Where a boiler's flue comes out through the painted top of a steam cleaner, a frame has to press down a soft heat-proof seal and finish the opening. All positions are from the flue's axis. The flue is 154 mm across, runs at about 250 °C and moves a little as it heats. The panel's hole is 166 mm. The seal is a 184 mm square sheet, 2 mm thick, that grips the flue and is to be squeezed to 1.6 mm. M4 threads in the panel lie at the corners of a 156 mm square. Rain, wash water and soot fall on it. The yearly need is 300.

Paint would not last beside a 250 °C flue in the wet, so this is a bare plate of stainless 304, 1.5 mm thick and laser-cut flat.

It matches the seal's 184 mm square, with 10 mm corner radii. The bore is 164 mm. That leaves a 5 mm gap all round the flue, so metal never touches metal and the flue can move while the seal closes the gap. It is also 2 mm smaller than the panel's hole and covers its edge.

The narrowest part of the rim, at the middle of each side, is 10 mm wide. The four screws sit in the corners, where there is more metal. Their holes are 5 mm for M4, which allows for the position of the panel's threads.

The part in CadQuery (millimetres):

```python
"""Exhaust surround."""

import cadquery as cq

FLUE_D = 154
FLUE_T = 1.5
SURROUND = 184
SURROUND_SCREWS = 156
M4_CLEAR = 4.5

bore = FLUE_D + 10
t = FLUE_T

plate = (
    cq.Workplane("XY")
    .rect(SURROUND, SURROUND)
    .extrude(t)
    .edges("|Z")
    .fillet(10)
    .cut(cq.Workplane("XY").circle(bore / 2).extrude(t))
    .cut(
        cq.Workplane("XY")
        .rarray(SURROUND_SCREWS, SURROUND_SCREWS, 2, 2)
        .circle((M4_CLEAR + 0.5) / 2)
        .extrude(t)
    )
)

result = plate
```
